Two cables leave a slider's belt case through its lid. This part holds them against a tug and protects them at the edge. Datum: the lid's inner face, midway between the cables.

- Cables: 5 mm round, 9 mm apart, one above the other.
- Lid: 1 mm thick, with a closed 7 mm hole for each cable.
- Behind the lid: the rim of a duct, 2 mm away. Its opening starts 1.2 mm to the pulley's side of the datum and is 12.7 mm high.
- A turning pulley 17 mm across, its centre 12.3 mm to one side and up to 0.3 mm nearer.
- The case's end wall, 3.8 mm to the other side.
- Some grease from the belt side; cables bend sharply outside.
- Yearly need: 10,000.

Nitrile grips a cable jacket, takes a squeeze and stands grease, so one rubber moulding does all three jobs.

A flange 7.9 × 21 mm lies behind the lid. It is 2.2 mm thick in a 2 mm gap, so closing the lid pinches it on the duct's rim. Beside the holes it hardly overlaps the lid: by 0.1 mm toward the end wall and 0.2 mm toward the pulley. Against a tug it holds by the 2.5 mm above and below the holes and the 2 mm between them. Rubber can fold through a hole, so pull hard on one cable of the first samples before the mould is passed. On the pulley's side it is hollowed to a radius of 9.4 mm, which leaves 0.6 mm when the pulley stands nearest.

Two sleeves of 7 mm fill the lid's holes and reach 4 mm beyond it, so the jackets never bend over a metal edge. Outside the lid they taper slightly, which helps them into the holes. The 4.5 mm bores are a tenth smaller than the cables and grip them; the jackets are bonded in as well.

The part in CadQuery (millimetres):

```python
"""Cable bushing. z = 0 is the inner face of the lid (the cover plate); z points out of the case, and y is up."""

import cadquery as cq

LEAD_IN = 0.3
AXIS_Z = 21.7  # the height of the pulley's axis in the slider
MOTOR_Y = 40
LID_T = 1
CABLE_D, CABLE_PITCH = 5, 9
BUSHING_AT = (MOTOR_Y + 12.3, AXIS_Z)
SLEEVE_D, SLEEVE_L = 7, 4  # a sleeve for each cable, through a closed hole of the cover plate
BUSHING_FLANGE, BUSHING_T, BUSHING_CLEAR = (-4.3, 3.6, 21), 2.2, 9.4  # from, to, high; squeezed between duct and plate; radius clear of the pulley
BUSHING_BORE = 0.9 * CABLE_D  # it grips the jackets and is bonded to them

near, far, high = BUSHING_FLANGE
cables = [(0, -CABLE_PITCH / 2), (0, CABLE_PITCH / 2)]

flange = (
    cq.Workplane("XY")
    .box(far - near, high, BUSHING_T, centered=(False, True, False))
    .translate((near, 0, -BUSHING_T))
    .edges("|Z")
    .fillet(1)
)
pulley_clearance = (
    cq.Workplane("XY")
    .center(MOTOR_Y - BUSHING_AT[0], 0)
    .circle(BUSHING_CLEAR)
    .extrude(-BUSHING_T)
)
sleeve = (
    cq.Workplane("XZ")
    .polyline([
        (0, 0),
        (SLEEVE_D / 2, 0),
        (SLEEVE_D / 2, LID_T),
        (SLEEVE_D / 2 - LEAD_IN, LID_T + SLEEVE_L),
        (0, LID_T + SLEEVE_L),
    ])
    .close()
    .revolve(360, (0, 0), (0, 1))
)

bushing = flange.cut(pulley_clearance)
for x, y in cables:
    bushing = bushing.union(sleeve.translate((x, y, 0)))
bushing = (
    bushing.faces("<Z")
    .workplane(origin=(0, 0, 0))
    .pushPoints(cables)
    .hole(BUSHING_BORE)
)

result = bushing
```
